Six drive transistors must pass their heat to an aluminium shell that closes over them. They are 6 mm long radially, 5.15 wide and 1 high. They sit on a ring-shaped board in three pairs, 6.1 mm apart within a pair, at radius 35.3 and at 245, 270 and 295 degrees. Their faces end up 1.5 mm from the shell's seat, give or take the stack of board, standoffs and cover. The shell offers room from radius 32 to 41, between 230 and 310 degrees.

What fills this gap must insulate against 48 V, take up the tolerance without bending the board, and let the shell come off for service. We need 1,000 a year.

A gap that varies rules out a hard spacer, and paste would have to be cleaned off at every service. Soft silicone gap filler insulates, gives way and lifts off with the shell. The sheet is 2 mm thick, so the 1.5 mm gap squeezes it by a quarter.

One piece covers all six transistors, since six small pads would be slow to place and easy to miss. It is a ring sector from radius 32.8 to 39.5 over 72 degrees, centred on the middle pair. That reaches about a degree past the outermost transistors. At the inner edge they overhang it by up to 0.5 mm, where the squeezed silicone can spread.

The outline is cut with a steel-rule die, a cheap tool for 1,000 pieces. Corners are rounded to 2 mm.

The model, in OpenSCAD:

```openscad
// Thermal pad. Drawn at its free thickness; the MOSFETs squeeze it by a quarter

$fn = 96;

PAD_T = 2;
PAD_IN = 32.8;
PAD_OUT = 39.5;
PAD_SPAN = 72;
WINDOW_R = 2;
BRIDGE_TURNS = [245, 270, 295];

function polar(radius, angle) = radius * [cos(angle), sin(angle)];

function arc(radius, start, end) =
    [for (i = [0:$fn]) polar(radius, start + (end - start) * i / $fn)];

module sector(inner, outer, start, end, corner = 0) {
    offset(r = corner)
        offset(delta = -corner)
            polygon(concat(arc(outer, start, end), arc(inner, end, start)));
}

module pad_outline() {
    sector(PAD_IN, PAD_OUT, BRIDGE_TURNS[1] - PAD_SPAN / 2, BRIDGE_TURNS[1] + PAD_SPAN / 2, WINDOW_R);
}

linear_extrude(PAD_T)
    pad_outline();
```
